- Couples a gripper to a motor-driven prosthetic wrist and lets the gripper bend 45° each way.
- Datum: the bending axis, with x toward the fingers and z along that axis.
- Wrist spindle: 48 mm face at x = -34.5, with a 22 mm bore 8 deep. Two M4 set screws point inward at half that depth.
- Four ball plungers stand in that face at 17.5 mm radius: 5 mm balls, 1 mm stroke, 22 N each. The coupling must slip between 2 and 3 N m.
- Gripper: round body of 30.2 mm radius, flat underside at z = -17.5. Between it and this part lies a 0.5 mm friction disc, 31 across.
- An 8 mm pivot nut with flats 6.4 apart must not turn here; a 12.5 mm disc spring pulls it down.
- A 3 mm stop pin stands 20 mm behind the axis.
- A two-core lead passes along the centre, through a pressed-in plastic bush, 4.5 across and 3 long, that keeps it from chafing. Its 8 mm contact plug, 5 long, is glued in here and ends level with the floor of the spindle's bore.
- Load: 1 kg held 130 mm ahead of the axis. 10 a year.

Plug and face must run true in the spindle, so the shoe starts as a turned piece of 7075, 48 across. Its 21.96 mm plug has a groove 4.1 wide: the set screws keep the plug in, yet let it turn when the ratchet slips.

Twelve 4 mm holes in the face catch the balls every 30°. A 5 mm ball meets such a hole's edge at 53°, so slipping takes 4 × 22 × tan 53° × 17.5 mm = 2.0 N m, and friction brings it to about 2.6.

Milling then clears a round of 30.8 mm radius for the gripper, 0.6 more than its body. Below it a tongue remains, its top at z = -18, which leaves room for the friction disc. The pivot hole has matching flats. Under it a 13 mm recess seats the spring and leaves the tongue 3.5 thick. The lead runs through a 4.5 mm bore, with an 8.1 mm seat for its contact plug at the end.

The model, in FreeCAD:

```python
"""Wrist shoe."""

import math
import FreeCAD as App
import Part
from FreeCAD import Vector

RIGHT, LEFT = -1, 1
WRIST_TO_FLEXION = {RIGHT: 15, LEFT: 46}
DRILL_POINT = 0.3  # a 118 degree point, per diameter
BREAK = 0.3  # edge break and lead-in
TIGHT = 0.02  # a hardened pin's hole is reamed so much under
GLUE = 0.1  # on the diameter of a glued hole
COUPLING_D = 48
COUPLING_TO = 11.5
PLUG_D = 22
PLUG_L = 8
PLUG_GROOVE = (18.4, 4.1)
RATCHET_R = 17.5
RATCHET_STEPS = 12
RATCHET_HOLE = 4
BALL_PLUNGER = (6, 7, 5, 1)  # across, long, ball, stroke
COAX_D = 8
COAX_L = 5
LEAD_BUSH = (4.5, 3, 3)  # it keeps a lead from chafing: across, bore, long
FLEX_STOP_R = 20
FLEX_STOP_D = 3
FRICTION_D = 31
FRICTION_T = 0.5
PIVOT_D = 8
PIVOT_FLATS = 6.4
PIVOT_SPRING = (12.5, 6.2, 0.7, 0.8)
TONGUE_T = 3.5
CHASSIS_IN, CHASSIS_T, CHASSIS_R = 14.5, 3, 28
GRIP_COVER_WALL = 2.2


def polar(r, angle):
    return r * math.cos(math.radians(angle)), r * math.sin(math.radians(angle))


def circle_of(r, count, first=0):
    return [polar(r, first + 360 * k / count) for k in range(count)]


def oblong(x0, x1, y0, y1, low, high, r=0):
    """A block from height low to high, its upright edges rounded by r."""
    block = Part.makeBox(x1 - x0, y1 - y0, high - low, Vector(x0, y0, low))
    if r:
        upright = [e for e in block.Edges if e.BoundBox.ZLength > (high - low) / 2]
        block = block.makeFillet(r, upright)
    return block


def disc(d, low, high, x=0, y=0):
    return Part.makeCylinder(d / 2, high - low, Vector(x, y, low))


def turned(profile):
    """Revolves a profile of (diameter, x) corners about the x axis."""
    points = [Vector(x, d / 2, 0) for d, x in profile]
    face = Part.Face(Part.makePolygon(points + points[:1]))
    return face.revolve(Vector(0, 0, 0), Vector(1, 0, 0), 360)


CHASSIS_OUT = CHASSIS_IN + CHASSIS_T
TONGUE_TOP = -CHASSIS_OUT - FRICTION_T
SHOE_FACE = COUPLING_TO - WRIST_TO_FLEXION[LEFT]
SHOE_R = CHASSIS_R + GRIP_COVER_WALL + 0.6
PLUG_END = SHOE_FACE - PLUG_L + BREAK
SHOE_PROFILE = [(COAX_D + GLUE, PLUG_END),
                (PLUG_D - 0.04 - 2 * 0.5, PLUG_END), (PLUG_D - 0.04, PLUG_END + 0.5),
                (PLUG_D - 0.04, SHOE_FACE - (PLUG_L + PLUG_GROOVE[1]) / 2),
                (PLUG_GROOVE[0], SHOE_FACE - (PLUG_L + PLUG_GROOVE[1]) / 2),
                (PLUG_GROOVE[0], SHOE_FACE - (PLUG_L - PLUG_GROOVE[1]) / 2),
                (PLUG_D - 0.04, SHOE_FACE - (PLUG_L - PLUG_GROOVE[1]) / 2),
                (PLUG_D - 0.04, SHOE_FACE),
                (COUPLING_D - 2 * 0.8, SHOE_FACE), (COUPLING_D, SHOE_FACE + 0.8),
                (COUPLING_D, FRICTION_D / 2 + 1), (0, FRICTION_D / 2 + 1),
                (0, -SHOE_R + 2 + DRILL_POINT * LEAD_BUSH[0]), (LEAD_BUSH[0], -SHOE_R + 2),
                (LEAD_BUSH[0], SHOE_FACE - PLUG_L + COAX_L), (COAX_D + GLUE, SHOE_FACE - PLUG_L + COAX_L)]

shoe = turned(SHOE_PROFILE)

shoe = shoe.cut(disc(2 * SHOE_R, TONGUE_TOP, COUPLING_D))
shoe = shoe.cut(oblong(-SHOE_R + 11, 20, -30, 30, TONGUE_TOP, COUPLING_D))

tongue = oblong(-30, FRICTION_D / 2 + 0.5, -17, 17, -COUPLING_D, TONGUE_TOP, 14)
shoe = shoe.cut(oblong(0, 20, -30, 30, -COUPLING_D, TONGUE_TOP).cut(tongue))

flats = PIVOT_FLATS + 2 * 0.04
pivot = disc(PIVOT_D + 0.04, -COUPLING_D, TONGUE_TOP).common(
    oblong(-PIVOT_D, PIVOT_D, -flats / 2, flats / 2, -COUPLING_D, TONGUE_TOP))
shoe = shoe.cut(pivot)
shoe = shoe.cut(disc(PIVOT_SPRING[0] + 0.5, -COUPLING_D, TONGUE_TOP - TONGUE_T))

shoe = shoe.cut(disc(FLEX_STOP_D - TIGHT, TONGUE_TOP - 7, TONGUE_TOP, -FLEX_STOP_R))

for y, z in circle_of(RATCHET_R, RATCHET_STEPS, 45):
    hole = Part.makeCylinder(RATCHET_HOLE / 2, BALL_PLUNGER[3], Vector(SHOE_FACE, y, z), Vector(1, 0, 0))
    point = Part.makeCone(RATCHET_HOLE / 2, 0, DRILL_POINT * RATCHET_HOLE,
                          Vector(SHOE_FACE + BALL_PLUNGER[3], y, z), Vector(1, 0, 0))
    shoe = shoe.cut(hole.fuse(point))

result = shoe.removeSplitter()
Part.show(result)
```
